- Two of these let an upright switchgear plate stand by itself on a bench, slide into its cabinet along two rails, and rest there.
- Datum: the rails' tops and the plate's front face.
- Equipped plate: estimated 150 kg, mass centre 75 in front of the face and 566 up. Its lower edge is 82 up and is folded 23 to the rear.
- Rails: 31.75 wide, running across the foot. In the final position their middles are 30 and 182 in front of the face. While sliding, the plate is 28 further forward, so they are at 2 and 154.
- Free strip on the plate's face for each foot: 71 wide, between electrical gear and a fixing screw.
- Dry switch compartment, up to 45 °C outside.
- Quantity: 200 a year.

Standing safely is a matter of reach. The sole runs from 23 behind the plate's face to 190 in front, so it lies on both rails while sliding and at rest. On a bench, the mass centre lies 98 inside the rear end; a push at its height tips it at 150 × 9.81 × 98 / 566 ≈ 250 N. At the plate's top edge, 948 up, 150 × 9.81 × 98 / 948 ≈ 150 N is enough, so both soles must be clamped to the bench while anyone works on the plate.

Each foot is one piece of 3.04 mm galvanised sheet, laser cut, with sole and flange folded to the same side of an upright web. It needs no welding or paint. The web is a gusset, 200 high at the plate and sloping down to the toe.

Two M8 screws, 68 apart, hold the flange. Half the weight acting 75 out loads them with 736 × 75 / 68 ≈ 0.8 kN. The flange starts 92 up, above the plate's lower bend. Behind the face the web is only 60 high and passes under the folded edge.

The foot is 44 wide, within the free strip.

The part in FreeCAD (millimetres):

```python
"""Gear plate foot. A gusset with a sole and a flange; on two of them the equipped plate stands by itself. y = 0 is the sole, z = 0 the plate's face."""

import math

import FreeCAD as App
import Part
from FreeCAD import Vector

THICK = 3.04
COARSE = {5: 5.8, 6: 7, 8: 10}  # ISO 273 clearance holes, coarse series
GEAR_FLANGE = 23
FOOT_W = 44
FOOT_H = 200
FOOT_REACH = 190
FOOT_TOE = 30
FOOT_HEEL = 60
FOOT_FLANGE_LOW = 92
FOOT_SCREW_V = (112, 180)


def angle(a, b, t):
    """Section of a folded L with its outside corner at the origin."""
    c = 2 * t  # centre of both bend radii, in x and y
    outside = c - 2 * t * math.sqrt(0.5)
    inside = c - t * math.sqrt(0.5)
    edges = [
        Part.LineSegment(Vector(a, 0, 0), Vector(c, 0, 0)),
        Part.Arc(Vector(c, 0, 0), Vector(outside, outside, 0), Vector(0, c, 0)),
        Part.LineSegment(Vector(0, c, 0), Vector(0, b, 0)),
        Part.LineSegment(Vector(0, b, 0), Vector(t, b, 0)),
        Part.LineSegment(Vector(t, b, 0), Vector(t, c, 0)),
        Part.Arc(Vector(t, c, 0), Vector(inside, inside, 0), Vector(c, t, 0)),
        Part.LineSegment(Vector(c, t, 0), Vector(a, t, 0)),
        Part.LineSegment(Vector(a, t, 0), Vector(a, 0, 0)),
    ]
    return Part.Face(Part.Wire([edge.toShape() for edge in edges]))


web, root = -FOOT_W / 2, 2 * THICK
outline = [(root, -GEAR_FLANGE), (FOOT_HEEL, -GEAR_FLANGE), (FOOT_HEEL, root), (FOOT_H, root), (FOOT_H, FOOT_TOE), (FOOT_TOE, FOOT_REACH), (root, FOOT_REACH)]
points = [Vector(web, y, z) for y, z in outline]
gusset = Part.Face(Part.makePolygon(points + points[:1])).extrude(Vector(THICK, 0, 0))

section = angle(FOOT_W, FOOT_TOE, THICK)
sole = section.translated(Vector(web, 0, -GEAR_FLANGE)).extrude(Vector(0, 0, FOOT_REACH + GEAR_FLANGE))

upright = section.rotated(Vector(0, 0, 0), Vector(1, 0, 0), 90)
flange = upright.translated(Vector(web, FOOT_FLANGE_LOW, 0)).extrude(Vector(0, FOOT_H - FOOT_FLANGE_LOW, 0))

part = gusset.multiFuse([sole, flange]).removeSplitter()
for v in FOOT_SCREW_V:
    part = part.cut(Part.makeCylinder(COARSE[8] / 2, 3 * THICK, Vector(0, v, -THICK)))

result = part
Part.show(result)
```
